Under a spraying drone's tank a screwed cover closes the outlet and holds a strainer. The joint is opened by hand for cleaning, often daily, and has to seal again each time.

- Tank neck: 43 mm outside, with a 25 mm hole. Its outer edge is rounded by 1.2 mm, so the end face is flat out to 40.6 mm. It is a moulded face, not machined.
- Strainer: its rim, 30 mm across and 1.4 mm thick, lies on the neck's face inside the seal. The cover tightens down onto it.
- Cover: flat inside, turned by hand as it closes.
- Pressure: the head of liquid in the tank, and slight suction from the pump. No air may leak in.
- Pesticide and fertiliser.
- 2,000 a year, plus spares.

The strainer's rim fixes the gap at 1.4 mm, so the seal's thickness sets the squeeze. At 2 mm it is pressed together by 30%, which takes up the waviness of a moulded face. Solid rubber would need far more force for that than a hand-tightened cover gives; closed-cell EPDM sponge gives way easily and doesn't soak up water-based spray or fertiliser. The oils and solvents in some pesticides do swell EPDM, so a ring that has grown or gone soft must be replaced.

The ring is 43 mm outside, flush with the neck. Its bore is 32 mm, which leaves 1 mm round the strainer's rim so that the two can't overlap and hold the cover off. The ring is thus 5.5 mm wide. The neck's rounded edge takes 1.2 mm of that, which leaves a fully squeezed band 4.3 mm wide, still ample for the small head of liquid.

A flat ring is die cut from sheet. It costs little, so it can be replaced whenever it is worn by cleaning.

CAD program (CadQuery, mm):

```python
"""Outlet seal."""

import cadquery as cq

SUMP_D = 43
SUMP_HOLE = 25
SEAL_T = 2
OUTLET_SEAL = (SUMP_D, SUMP_HOLE + 7)


def ring(outside, inside, height, z=0):
    return (
        cq.Workplane("XY", origin=(0, 0, z))
        .circle(outside / 2)
        .circle(inside / 2)
        .extrude(height)
    )


result = ring(*OUTLET_SEAL, SEAL_T)
```
